- Job: hold a servo motor's stator, carry its heat to the air without a fan, and join two end shields 138 mm apart.
- Datum: rear face, z = 0.
- Stator: 160 diameter, z = 63.5 to 118.5, put in from the front, with a keyway in its back. Reaction 35 N m. The body runs up to 70 K above room temperature.
- A brake of 126 diameter enters from the rear.
- Shields: spigots 160 diameter, 4 long; four M8 tie bolts on a 176 circle, first at 22.5°; one 4 mm dowel each at 67.5°.
- Four M12 flange screws and their driver pass lengthwise outside, on a 215 circle at 45°.
- Terminal boxes on three sides, centred at z = 35.5: seat 70 square, four M5 screws on a 48 square, an M5 earth pillar each; leads pass into two of them.
- Rating plate on top, centred at z = 92.5: four 2 mm drive rivets, 59 apart lengthwise and 33 across.
- Engine room air. 200 a year.

Fins, flat seats, bolt holes and screw valleys all run lengthwise, so the body is a 6063 extrusion, sawn and bored. 200 bodies use about 28 m of profile a year.

The section is a 194 mm square. Pads 71 mm wide in the middle of the sides seat the boxes, with grooves 5 wide and 6 deep beside them. Valleys at the corners let the M12 screws pass. An arc-shaped void under each valley evens out the wall, leaving 4.9 mm outside it and 7.5 mm inside. Boring takes the inner wall down to 4.5 mm at the ends and 4.6 mm at the stator.

The extruded bore is 154 mm. Boring to 159.8 mm leaves a shoulder that stops the stator at z = 63.5. The stator is shrunk in with 0.2 mm interference. At 70 K the aluminium gives up about 0.12 mm of that, so a radial M8 screw hole near the seat's mouth takes a dog point that runs in the stator's keyway. Both ends are bored to 160 mm for the shields.

The model, in build123d:

```python
"""Motor body, with its rear face on z = 0 and +Y up.

X_ names are stations from the motor's flange face, which lies at z = 155.5.
"""

import functools
import math
from build123d import *

EDGE = 0.5  # lead-in and edge break
PITCH = {2.5: 0.45, 3: 0.5, 4: 0.7, 5: 0.8, 6: 1, 8: 1.25, 12: 1.75}  # ISO coarse threads
DRILL_POINT = 140
DOWEL_D = 4
DOWEL_HOLE = 7
DOWEL_GRIP = 0.02
SQUARE = 194
BODY_L = 138
NOTCH, NOTCH_R = 65.5, 11.5  # corner valleys that clear the flange screws
PAD = 71  # flat in the middle of each side
FIN_PITCH, FIN_GROOVE_W, FIN_GROOVE_DEPTH = 11, 5, 6
FIN_GROOVES = [(PAD + FIN_GROOVE_W) / 2 + k * FIN_PITCH for k in range(2)]
CORNER_FINS = [(51.5, 96.5), (54.5, 96), (54, 90.5), (57, 88.5), (60, 94), (62, 92.5), (59.5, 87), (62, 84.5), (64, 87), (NOTCH, 86)]
BODY_BORE = 154  # as extruded
VOID_CIRCLE, VOID_W, VOID_ARC = 177, 8, 24  # evens out the wall under each valley
TIE_CIRCLE = 176
TIE_AT = 22.5
TIE_D = 8
BODY_DOWEL_AT = 67.5
SHIELD_SPIGOT = 4
FLANGE_T = 13
STEP_T = 4.5
STATOR_D = 160
STACK_L = 55
STATOR_FIT = 0.2  # shrunk in at 150 C; the hot aluminium body gives up 0.12 of it
STATOR_SCREW = (8, 20)
STATOR_DOG_AT = 4
STATOR_SEAT = 74.5  # from the body's front face to the stator's shoulder
X_BOX = -120
BOX_SCREWS = 48
LEAD_HOLE_D, LEAD_HOLE_Y = 20.5, -17
EARTH_Y = 25
EARTH_SPOT = (12, 0.5)
EARTH_PILLAR = (5, 15, 8, 8)
X_RATING = -63
RIVETS = (59, 33)
RIVET_D = 2
RIVET_HOLE = 6
X_BODY_FRONT = -FLANGE_T - STEP_T
X_BODY = X_BODY_FRONT - BODY_L
UP = (Align.CENTER, Align.CENTER, Align.MIN)


def polar(r, angle):
    return r * math.cos(math.radians(angle)), r * math.sin(math.radians(angle))


def circle_of(count, d, first=0):
    return [polar(d / 2, first + 360 * k / count) for k in range(count)]


def corners_of(w, h):
    return [(-w / 2, -h / 2), (w / 2, -h / 2), (w / 2, h / 2), (-w / 2, h / 2)]


TIE_HOLES = circle_of(4, TIE_CIRCLE, TIE_AT)
BODY_DOWEL = [polar(TIE_CIRCLE / 2, BODY_DOWEL_AT)]
BOX_HOLES = corners_of(BOX_SCREWS, BOX_SCREWS)
RIVET_HOLES = corners_of(*RIVETS)


def chamfered(corners):
    """For each (diameter, z, chamfer) corner of a closed section, its one or two (radius, z) points."""
    flat = [Vector(c[0] / 2, c[1]) for c in corners]
    beside = lambda k: (flat[k - 1], flat[(k + 1) % len(flat)])
    cut = [[p + (n - p).normalized() * c[2] for n in beside(k)] if len(c) > 2 else [p] for k, (p, c) in enumerate(zip(flat, corners))]
    return [[(p.X, p.Y) for p in points] for points in cut]


def half_section(outside, inside=None):
    """Sketch to revolve about Z."""
    inside = inside or [(0, outside[0][1]), (0, outside[-1][1])]
    with BuildSketch(Plane.XZ) as section:
        Polygon(*[p for points in chamfered(outside + inside[::-1]) for p in points], align=None)
    return section.sketch


def band(inner, outer, z, width, chamfer_by=0):
    """Sketch of a plain ring or a groove, to revolve about Z."""
    edge = (chamfer_by,) if chamfer_by else ()
    return half_section([(outer, z, *edge), (outer, z + width, *edge)], inner and [(inner, z, *edge), (inner, z + width, *edge)])


def tap_drill(d, pitch=None):
    return round((d - (pitch or PITCH[d])) * 10 + 0.01) / 10


def drill_depth(d, thread, pitch=None):
    """Depth of the full drilled diameter under a blind thread."""
    return thread + 2.5 * (pitch or PITCH[d])


def point_length(d):
    return d / 2 / math.tan(math.radians(DRILL_POINT / 2))


@functools.cache
def blind_hole(d, depth):
    """Cutter for a drilled or reamed hole, from z = 0 down."""
    with BuildPart() as hole:
        revolve(half_section([(0, -depth - point_length(d)), (d, -depth), (d, 0)], [(0, 0)]), Axis.Z)
    return hole.part


@functools.cache
def tapped_hole(d, thread, pitch=None):
    """Cutter for a blind tapped hole, from z = 0 down."""
    with BuildPart() as hole:
        revolve(band(0, d, -thread, thread), Axis.Z)
        add(blind_hole(tap_drill(d, pitch), drill_depth(d, thread, pitch)))
    return hole.part


def from_above(z, points):
    return [Pos(x, y, z) for x, y in points]


def from_below(z, points):
    return [Pos(x, y, z) * Rot(180, 0, 0) for x, y in points]


def radial(angle, r, z):
    """A place on a round wall, with z pointing outward."""
    return Rot(0, 0, angle) * Pos(r, 0, z) * Rot(0, 90, 0)


def motor_side(angle):
    """Where a terminal box stands on the motor body: 0 the far side, 180 the near side, 270 below."""
    out, toward = Vector(*polar(1, angle)), Vector(0, 0, -1) if angle == 270 else Vector(0, -1, 0)
    return Location(Plane(origin=out * SQUARE / 2 + Vector(0, 0, X_BOX - X_BODY), x_dir=toward.cross(out), z_dir=out))


NEAR, FAR, BELOW = 180, 0, 270
RATING_PLACE = Location(Plane(origin=(0, SQUARE / 2, X_RATING - X_BODY), x_dir=(0, 0, 1), z_dir=(0, 1, 0)))


def notched_square(lobe_r=0):
    """The motor's outline: a square with a round-bottomed valley at each corner."""
    with BuildSketch() as outline:
        Rectangle(SQUARE, SQUARE)
        with GridLocations(2 * NOTCH + SQUARE / 2, 2 * NOTCH + SQUARE / 2, 2, 2):
            RectangleRounded(SQUARE / 2, SQUARE / 2, NOTCH_R, mode=Mode.SUBTRACT)
        if lobe_r:
            fillet([v for v in outline.vertices() if max(abs(v.X), abs(v.Y)) > SQUARE / 2 - 1], lobe_r)
    return outline.sketch


@functools.cache
def body_profile():
    """Section of the extrusion."""
    with BuildSketch() as grooves:
        with Locations(*[(x, SQUARE / 2) for x in FIN_GROOVES]):
            RectangleRounded(FIN_GROOVE_W, 2 * FIN_GROOVE_DEPTH, 1)
        Polygon(*CORNER_FINS, (NOTCH + 1, CORNER_FINS[-1][1]), (NOTCH + 1, SQUARE), (FIN_GROOVES[1], SQUARE), (FIN_GROOVES[1], CORNER_FINS[0][1]), align=None)
        mirror(about=Plane.YZ)
    with BuildSketch() as profile:
        add(notched_square())
        with PolarLocations(0, 4):
            add(grooves.sketch, mode=Mode.SUBTRACT)
        fillet([v for v in profile.vertices() if any(math.dist(sorted((abs(v.X), abs(v.Y))), p) < 0.01 for p in CORNER_FINS)], 0.7)
        Circle(BODY_BORE / 2, mode=Mode.SUBTRACT)
        for k in range(4):
            with BuildLine(mode=Mode.PRIVATE) as arc:
                CenterArc((0, 0), VOID_CIRCLE / 2, 45 + 90 * k - VOID_ARC / 2, VOID_ARC)
            SlotArc(arc.edge(), VOID_W, mode=Mode.SUBTRACT)
        with Locations(*TIE_HOLES):
            Circle((TIE_D + 1) / 2, mode=Mode.SUBTRACT)
    return profile.sketch


BODY_BORE_ROW = [(STATOR_D + 2 * EDGE, 0), (STATOR_D, EDGE), (STATOR_D, SHIELD_SPIGOT + 1), (BODY_BORE - 2, SHIELD_SPIGOT + 1),
                 (BODY_BORE - 2, BODY_L - STATOR_SEAT), (STATOR_D - STATOR_FIT, BODY_L - STATOR_SEAT), (STATOR_D - STATOR_FIT, BODY_L - STATOR_SEAT + STACK_L),
                 (STATOR_D, BODY_L - STATOR_SEAT + STACK_L + 1), (STATOR_D, BODY_L - 1), (STATOR_D + 2, BODY_L)]
BOX_THREAD, EARTH_THREAD = 13, 10
STATOR_PIN_Z = BODY_L - STATOR_SEAT + STACK_L - STATOR_DOG_AT

with BuildPart() as body:
    extrude(body_profile(), BODY_L)
    revolve(half_section(BODY_BORE_ROW), Axis.Z, mode=Mode.SUBTRACT)
    with Locations(*from_below(0, BODY_DOWEL), *from_above(BODY_L, BODY_DOWEL)):
        add(blind_hole(DOWEL_D - DOWEL_GRIP, DOWEL_HOLE), mode=Mode.SUBTRACT)
    with Locations(*[motor_side(side) * Pos(x, y) for side in (NEAR, FAR, BELOW) for x, y in BOX_HOLES]):
        add(tapped_hole(5, BOX_THREAD), mode=Mode.SUBTRACT)
    with Locations(*[motor_side(side) * Pos(0, EARTH_Y, -EARTH_SPOT[1]) for side in (NEAR, FAR, BELOW)]):
        Cylinder(EARTH_SPOT[0] / 2, EARTH_SPOT[1], align=UP, mode=Mode.SUBTRACT)
        add(tapped_hole(EARTH_PILLAR[0], EARTH_THREAD), mode=Mode.SUBTRACT)
    with Locations(*[motor_side(side) * Pos(0, LEAD_HOLE_Y) for side in (NEAR, FAR)]):
        Hole(LEAD_HOLE_D / 2, SQUARE / 4)
    with Locations(radial(90, SQUARE / 2, STATOR_PIN_Z)):
        Hole(STATOR_SCREW[0] / 2, SQUARE / 4)
    with Locations(*[RATING_PLACE * Pos(x, y) for x, y in RIVET_HOLES]):
        add(blind_hole(RIVET_D, RIVET_HOLE), mode=Mode.SUBTRACT)

result = body.part
```
